- Supports the lower run of a drag chain along the right side of a router.
- Datum: the base's front end and the height of a drive screw's axis.
- Two end plates, 16 mm thick in front and 20 mm at the rear, present flat tips in one upright plane, with centres at −8 and 1,130 mm. Each has two M4 threads, 3 below and 8 above the axis.
- Between them, a moving plate passes 4.5 mm inside that plane.
- Chain: 48 wide, 20 high, running close along the plates' side, with its underside 13 mm below the axis. Its fixed end has two M4 holes 24 apart across the chain, at 1,073 mm. Its moving end can be set with its middle 26.5 to 32.5 mm outside the tips' plane.
- Load: chain and leads, 3 kg.
- Wood dust must not pile up under the chain's loop.
- One per machine, 20 a year.

The tray spans more than a metre between two small tips and may not reach inward. A standard aluminium angle, 50 × 30 × 3, does both: the 30 mm leg screws to the tips and stiffens the span, and the 50 mm leg carries the chain. The outer side stays open for dust to leave.

With 3 kg of chain and 0.7 kg of its own, it sags 5 × 37 × 1,138³/(384 × 69,000 × 11,200) = 0.9 mm; the 11,200 mm⁴ allows for an unequal angle's bending askew. The chain lies outside the upright leg and so twists the angle too, which lowers its outer edge by another 0.4 mm. A chain notices neither.

It is sawn to 1,156 mm, flush with the outer faces of both plates, and drilled. The four M4 holes in the upright leg are countersunk on the chain's side, since the chain runs along that wall. Two plain 4.5 mm holes in the floor take the chain's fixed end.

These two holes lie 17 and 41 mm from the angle's back, which leaves 2 mm between the chain and the upright leg. With the holes 2 mm further in there is no gap, and the links rub on the leg. The chain overhangs the floor's edge by 3 mm, which does no harm. Its middle lies 29 mm from the angle's back, and its moving end is set to the same.

The floor's two outer corners jut out at thigh height, where square ones can cut someone who walks by. They are rounded to 5 mm, and all sawn edges are deburred.

The model, in build123d:

```python
"""Chain tray. Origin at the base's front end, in the plane of the plates' tips and at the tray's underside, 16 below the screw's axis; x outward, y rearward."""

import math
from collections import namedtuple
from build123d import *

PLATE = 16  # aluminium plate, faced on both sides
THICK_PLATE = 20  # the rear end plate
LEAD_IN = 0.5
CLEARANCE = {3: 3.4, 4: 4.5, 5: 5.5, 6: 6.6, 8: 9}  # ISO 273, medium
COUNTERSINK = 9  # ISO 10642 M4
CELL = 40
BLOCK_H = 28
NUT_FLATS = 40
BASE_Z = 700  # height of the base's underside above the ground
BASE_W, BASE_L = 600, 1120
EAR_OUT = 41
TRAY_W, TRAY_H, TRAY_T, TRAY_UP = 50, 30, 3, 4
TRAY_R = 5  # the floor's outer corners, which jut out at thigh height; all sawn edges are deburred
TRAY_SCREWS_Z = (-3, 8)  # from the screw's axis
BEAM_Y = 720
HOLDER_CENTRE = NUT_FLATS / 2
HOLDER_SHIM_T = 0.5  # shim between the moving plate and the holder of the drive screw's nut
LINK = 28
CHAIN_W = 48
CHAIN_GAP = 2  # keeps the links off the upright leg
END_HOLE_AT = 19
END_HOLES = 24
X_BRACKET_Y, X_BRACKET_Z = -28, 890
SIDES = (1, -1)
X_SCREW_Z = BASE_Z + CELL / 2
UPRIGHT_IN = BASE_W / 2 + BLOCK_H
UPRIGHT_OUT = UPRIGHT_IN + PLATE
X_SCREW_X = UPRIGHT_OUT - HOLDER_SHIM_T - HOLDER_CENTRE
TRAY_X, TRAY_Z, TRAY_L = X_SCREW_X + EAR_OUT, BASE_Z + TRAY_UP, PLATE + BASE_L + THICK_PLATE
X_CHAIN_X = TRAY_X + TRAY_T + CHAIN_GAP + CHAIN_W / 2
RIGHT = (1, 0, 0)
UP = (0, 0, 1)
STANDING, HANGING = (Align.CENTER, Align.CENTER, Align.MIN), (Align.CENTER, Align.CENTER, Align.MAX)


def chain_run(before, count, after, rise):
    """Each link's heading in degrees. The `count` links between `before` and `after` slope so that the chain rises by `rise`."""
    left = rise / LINK - sum(math.sin(math.radians(a)) for a in before + after)
    return before + [180 - math.degrees(math.asin(left / count))] * count + after


def chain_pins(headings):
    pins = [Vector(0, 0)]
    for heading in headings:
        pins.append(pins[-1] + Vector(LINK, 0).rotate(Axis.Z, heading))
    return pins


X_CHAIN = chain_run([0] * 28 + [45, 90, 145, 155], 11, [168, 176, 180], X_BRACKET_Z - TRAY_Z - TRAY_T)
X_CHAIN_START = BEAM_Y + X_BRACKET_Y - END_HOLE_AT + chain_pins(X_CHAIN)[-1].X
HoleKind = namedtuple("HoleKind", "d depth through head sink tap pitch thread fit cone ream reach", defaults=(True, 0, 0, 0, 0, 0, False, 0, 0, 0))
Holes = namedtuple("Holes", "kind way points")  # way: the face's outward direction


def plain(d, depth):
    return HoleKind(d, depth)


def on_top(kind, height, spots):
    return Holes(kind, UP, [(x, y, height) for x, y in spots])


def at(point, z=UP, x=None):
    return Location(Plane(point, x_dir=x, z_dir=z))


def drill(*groups):
    """Cuts groups of holes into the part being built. Threads are plain, at their major diameter."""
    for kind, way, points in groups:
        with Locations(*[at(point, way) for point in points]):
            for d, depth in ((kind.d, kind.depth), (kind.head, kind.sink), (kind.tap, kind.thread), (kind.ream, kind.reach)):
                if d:
                    Cylinder(d / 2, depth, align=HANGING, mode=Mode.SUBTRACT)
            if kind.cone:
                Cone(kind.d / 2, kind.cone / 2, (kind.cone - kind.d) / 2, align=HANGING, mode=Mode.SUBTRACT)
            if kind.reach == kind.depth:
                with Locations((0, 0, -kind.depth)):
                    Cone(0, kind.d / 2, 0.3 * kind.d, align=HANGING, mode=Mode.SUBTRACT)
            if kind.fit:
                Cone(kind.d / 2, kind.d / 2 + LEAD_IN, LEAD_IN, align=HANGING, mode=Mode.SUBTRACT)
                with Locations((0, 0, -kind.depth)):
                    Cone(kind.d / 2 + LEAD_IN, kind.d / 2, LEAD_IN, align=STANDING, mode=Mode.SUBTRACT)


TRAY_PLATE_HOLES = Holes(plain(CLEARANCE[4], TRAY_T)._replace(cone=COUNTERSINK), RIGHT, [(TRAY_T, y, X_SCREW_Z + z - TRAY_Z) for y in (-PLATE / 2, BASE_L + THICK_PLATE / 2) for z in TRAY_SCREWS_Z])
TRAY_CHAIN_HOLES = on_top(plain(CLEARANCE[4], TRAY_T), TRAY_T, [(X_CHAIN_X - TRAY_X + k * END_HOLES / 2, X_CHAIN_START + END_HOLE_AT) for k in SIDES])

with BuildPart() as tray:
    with BuildSketch(Plane.XZ.offset(PLATE)):
        Rectangle(TRAY_W, TRAY_T, align=Align.MIN)
        Rectangle(TRAY_T, TRAY_H, align=Align.MIN)
    extrude(amount=-TRAY_L)
    fillet(tray.edges().filter_by(Axis.Z).group_by(Axis.X)[-1], TRAY_R)
    drill(TRAY_PLATE_HOLES, TRAY_CHAIN_HOLES)

result = tray.part
```
